A small belt wheel in a robot's wrist drive is open at its outer end. Close it so that the belt cannot walk off and the bearing inside cannot creep out.

All sizes are diameters about the wheel's axis. The belt's back runs at 40.4 mm and the tooth tips at 37.1 mm. The bearing lies flush with the wheel's end: its outer ring ends at 16 mm and turns with the wheel, while its inner ring, up to 10.6 mm, turns at another speed and must not be touched. An 8 mm shaft comes out through the middle and carries a 16 mm hub, which begins 2.2 mm beyond the wheel's end. Four M2.5 screws on a 24 mm circle pass through the wheel into the reducer behind it, with room for 1 mm under their heads.

Only light side forces from the belt act here, at up to 3600 rpm, in a dry, closed room. 300 a year.

A flat disc does both jobs. Its outside is 41 mm, so it stands 0.3 mm above the belt's back and the belt cannot climb over it. The centre hole is 14 mm. That laps 1 mm over the bearing's outer ring and stays 1.7 mm clear of the inner ring.

The disc shares the wheel's four screws through 2.9 mm holes, so it needs no fastening of its own. The screws leave 1 mm for it, and steel sheet of that thickness is stiff enough against a belt that only brushes the edge.

DC01 sheet is the cheapest material that does this. The laser cuts outline, centre hole and screw holes in one go, so they stay true to each other. Zinc plating protects the cut edges.

CAD program (CadQuery, mm):

```python
"""Pulley flange. The bend pulley's outer flange; it also keeps the bearing in."""

import math
import cadquery as cq

CLEARANCE = {2.5: 2.9, 3: 3.4, 4: 4.5, 5: 5.5, 6: 6.6, 8: 9, 10: 11, 12: 13.5}

SHAFT_BOLTS = (24, 4, 2.5, 16, 10)  # circle, count, thread, length, grip
BELT_PITCH = 5
BEND_BELT = (24, 20, 164)
PULLEY_FLANGE = (3, 1)


def pitch_radius(teeth):
    return teeth * BELT_PITCH / (2 * math.pi)


WRIST_SHAFT_HOLE = 13
BEND_PULLEY_RIM = round(2 * pitch_radius(BEND_BELT[0])) + PULLEY_FLANGE[0]

circle, count, thread = SHAFT_BOLTS[:3]

disc = (
    cq.Workplane("XY")
    .circle(BEND_PULLEY_RIM / 2)
    .circle(WRIST_SHAFT_HOLE / 2 + 0.5)
    .polarArray(circle / 2, 180 / count, 360, count)
    .circle(CLEARANCE[thread] / 2)
    .extrude(PULLEY_FLANGE[1])
)

result = disc
```
